Fitters reach a robot cart's controls from the rear, through an opening that this panel closes. Datum: midway between the rails' four nuts; x along the cart, z up, in mm.

1. It lies on two flat rails, which have M6 nuts at x ±608, z ±261.5.
2. The end panels' edges are at x ±631.8.
3. An emergency stop button sits in the upper rail at x 568, z 231.5. Its head is 40 across. It stays in the rail, wired and working, while the panel is off.
4. One person must be able to lift the panel away, so at most 10 kg.
5. It meets coolant splash and the odd knock, and carries only its earth strap, on an M6 stud inside at x -200, z -103.5. Number needed: 150 a year.

With rails behind its upper and lower edges the panel needs no folds of its own, so it stays a flat laser-cut sheet of 1.5 mm DC01, powder coated. At 1262 by 549 mm it weighs 1.262 × 0.549 × 0.0015 × 7850 = 8.2 kg, which one person can lift off. It leaves 0.8 mm to the end panel at each side.

The stop button decides the one special feature. If it were fixed in the panel, its cable would have to come off with it. Instead a 44 mm window passes over the 40 mm head with 2 mm to spare all round.

Four 8 mm holes take the M6 screws and leave 1 mm each way for a welded frame. The corners are rounded 2 mm, and the cut edges are broken by 0.3 mm because the sheet is handled at every service.

The earth strap's stud is a bought piece, which the program leaves out. It is welded to the sheet before the powder coat and masked, so that the strap meets bare metal.

The part in CadQuery (millimetres):

```python
"""Service panel."""

import cadquery as cq

BREAK = 0.3  # on the cut edges
PANEL_T = 1.5
PANEL_H = 549
PANEL_Z = 433.5
PANEL_X = 631
PANEL_SCREW_X = 608
PANEL_SCREW_DZ = 261.5
STOP_Z = 665
BUTTON_X = 568
BUTTON_WINDOW = 44


def four(x, y):
    return [(i * x, j * y) for i in (-1, 1) for j in (-1, 1)]


PANEL_HOLE = 8


def long_panel():
    """The sheet with its four screw holes."""
    return (
        cq.Workplane("XY")
        .box(2 * PANEL_X, PANEL_H, PANEL_T, centered=(True, True, False))
        .edges("|Z")
        .fillet(2)
        .faces(">Z")
        .workplane(origin=(0, 0, PANEL_T))
        .pushPoints(four(PANEL_SCREW_X, PANEL_SCREW_DZ))
        .hole(PANEL_HOLE)
    )


def make_service_panel():
    """The rear one; its y points down."""
    return (
        long_panel()
        .pushPoints([(BUTTON_X, PANEL_Z - STOP_Z)])
        .hole(BUTTON_WINDOW)
        .faces("<Z or >Z")
        .edges()
        .chamfer(BREAK)
    )


result = make_service_panel()
```
